Two battery catches slide in tracks that are open from below; this part closes both tracks and ends the catches' inward travel. Datum (mm): centre between the catches, z 0 at the ends of the screw bosses, z up.
- Two bosses, 3.2 across, at (0, ±5.5), for 1.4 screws from below with heads 1.2 high.
- The catches' feet run 0.1 above z 0, at x ±11 to ±12.5 when at rest.
- Each has a tab, 4 wide in y and 1.5 thick in x, at the same place, reaching down to z −0.8. It must stop after 1.6 of travel toward the middle.
- Two springs, 3 across, lie 0.1 above z 0 between x ±0.6 and ±11, and must not drop out. The outer end of each sits on a peg of its catch, 2.1 across and 2 long.
- A circuit board lies at z −2.5; nothing may touch it.
- A thumb may press a catch with 30 N.
- Dry indoor and outdoor use. 30,000 a year.

Between the bosses and the circuit board there are 2.5 mm, and the screw heads take 1.2 of them, so the part can be 1.3 mm thick at most. A plastic plate as stiff as 0.5 mm of steel would need about 2.2 mm. That settles a flat blank of stainless 304, 0.5 mm thick, stamped and then tumbled to take off the burrs.

It measures 29 x 16 mm, which covers both springs and the middle of both feet. Two windows, 3.4 x 4.6 mm, take the tabs. They leave the outer 1.6 mm of each resting spring uncovered, but there the catch's peg holds it. Their inner edges lie at x ±9.4, which is 1.6 mm from a resting tab, and so they end the stroke. At 30 N a 4 mm tab bears on the 0.5 mm edge with 15 MPa, which plastic or steel takes easily. The tabs have 0.3 mm of room at the sides and outside, so only the stop edge works. Two 1.6 mm holes clear the screws.

CAD program (CadQuery, mm):

```python
"""Catch keeper."""

import cadquery as cq

BOTH = (1, -1)
SMALL_HOLE = 1.6
CATCH_X = (11, 20.8)
CATCH_TRAVEL = 1.6
CATCH_BACK_T = 1.5
CATCH_TAB = 2
KEEPER = (29, 16)
KEEPER_T = 0.5
KEEPER_SCREWS = ((0, 5.5), (0, -5.5))


def span(half, middle=0):
    return middle - half, middle + half


KEEPER_WINDOW = (CATCH_X[0] - CATCH_TRAVEL, CATCH_X[0] + CATCH_BACK_T + 0.3), span(CATCH_TAB + 0.3)


def make_catch_keeper():
    """Closes the catches' track from below, and ends their inward stroke. Drawn with its underside at z 0, which is z -0.5 in the brief"""
    (x0, x1), (y0, y1) = KEEPER_WINDOW
    windows = (
        cq.Workplane("XY")
        .pushPoints([(side * (x0 + x1) / 2, 0) for side in BOTH])
        .rect(x1 - x0, y1 - y0)
        .extrude(KEEPER_T)
        .edges("|Z")
        .fillet(0.3)
    )
    return (
        cq.Workplane("XY")
        .box(*KEEPER, KEEPER_T, centered=(True, True, False))
        .edges("|Z")
        .fillet(1.5)
        .faces(">Z")
        .workplane(origin=(0, 0, KEEPER_T))
        .pushPoints(KEEPER_SCREWS)
        .hole(SMALL_HOLE)
        .cut(windows)
    )


result = make_catch_keeper()
```
